This is the rod between a small servo's horn and the coupling bar of a lamp's blinds.

Put the datum at the pivot on the coupling bar. The horn's pivot is then 32.08 mm away, along the link. At both ends the link turns on a brass bush with a sleeve of 3.2 mm diameter and 2.7 mm length, between the part behind it and a flange 5 mm across. Both bushes lie in the same plane, so the link needs no offset.

The servo turns its horn by about 52 degrees, back and forth, and never faster than 350 degrees a second. At stall the link carries 70 N, in push or in pull. It works in the open, in a dry room, without oil. Yearly need: one.

Both pivots lie in one plane, so a flat strip with two eyes is enough. It is laser cut from 2.28 mm stainless steel 304, which leaves 0.4 mm of side play on the 2.7 mm bushes and needs no coating in a dry room.

The eyes are 3.3 mm, 0.1 mm over the sleeves, and are drilled after cutting. Each sits in a disc of 6.6 mm, wider than the 5 mm flange that holds the link on.

Between the discs the strip narrows to 2.5 mm. In pull, 70 N on 2.5 x 2.28 mm is 12 MPa. In push, buckling is the question: over 32 mm this section would yield, at more than 1,000 N, before it buckled, so 70 N is no risk. After cutting and drilling, the link is only deburred.

CAD program (FreeCAD, mm):

```python
"""Link."""

import FreeCAD as App
import Part
from FreeCAD import Vector
from math import cos, hypot, radians, sin, sqrt

LINK_T = 2.28
SERVO_PLAY = 0.25
CAGE = 63
VANES_X, VANE_Z = (-19, 0, 19), 17
LEVER_L = 12
LEVER_ANGLE = 60
LINK_EYE = 3.3
LINK_EYE_D = 6.6
LINK_W = 2.5
TIE_BAR_TAIL = (6, -9)
STANDARD_SERVO = dict(width=20, near=10, far=30.5, tab=6.75, tab_t=2.5, hole=3.4, holes=((-5, -13.75), (5, -13.75), (-5, 34.25), (5, 34.25)), below=27, top=8, boss=13, boss_top=9.5, spline=6, tip=13.5, seams=(-20, -4))
BLIND_HORN_L = 20
BLIND_HORN_ANGLE = -28
MOUNT_T = 2
BLIND_X, BLIND_Z = CAGE / 2 + MOUNT_T + SERVO_PLAY + STANDARD_SERVO["width"] / 2, 38


def polar(centre, length, angle):
    return centre[0] + length * cos(radians(angle)), centre[1] + length * sin(radians(angle))


TAIL_CENTRE = (VANES_X[-1] + TIE_BAR_TAIL[0], VANE_Z + TIE_BAR_TAIL[1])
TAIL_PIN = polar(TAIL_CENTRE, LEVER_L, LEVER_ANGLE)
HORN_PIN = polar((BLIND_X, BLIND_Z), BLIND_HORN_L, BLIND_HORN_ANGLE)
LINK_L = hypot(HORN_PIN[0] - TAIL_PIN[0], HORN_PIN[1] - TAIL_PIN[1])


def circles(d, places):
    """Holes in a sketch."""
    return [Part.Wire(Part.makeCircle(d / 2, Vector(x, y, 0))) for x, y in places]


eyes = [(0, 0), (LINK_L, 0)]
r, w = LINK_EYE_D / 2, LINK_W / 2
x = sqrt(r**2 - w**2)  # where the bar meets the eye
a, b = Vector(x, w, 0), Vector(x, -w, 0)
c, d = Vector(LINK_L - x, -w, 0), Vector(LINK_L - x, w, 0)
outline = Part.Wire([
    Part.Arc(a, Vector(-r, 0, 0), b).toShape(),
    Part.LineSegment(b, c).toShape(),
    Part.Arc(c, Vector(LINK_L + r, 0, 0), d).toShape(),
    Part.LineSegment(d, a).toShape(),
])
profile = Part.makeFace([outline] + circles(LINK_EYE, eyes), "Part::FaceMakerBullseye")

result = profile.extrude(Vector(0, 0, LINK_T))
Part.show(result)
```
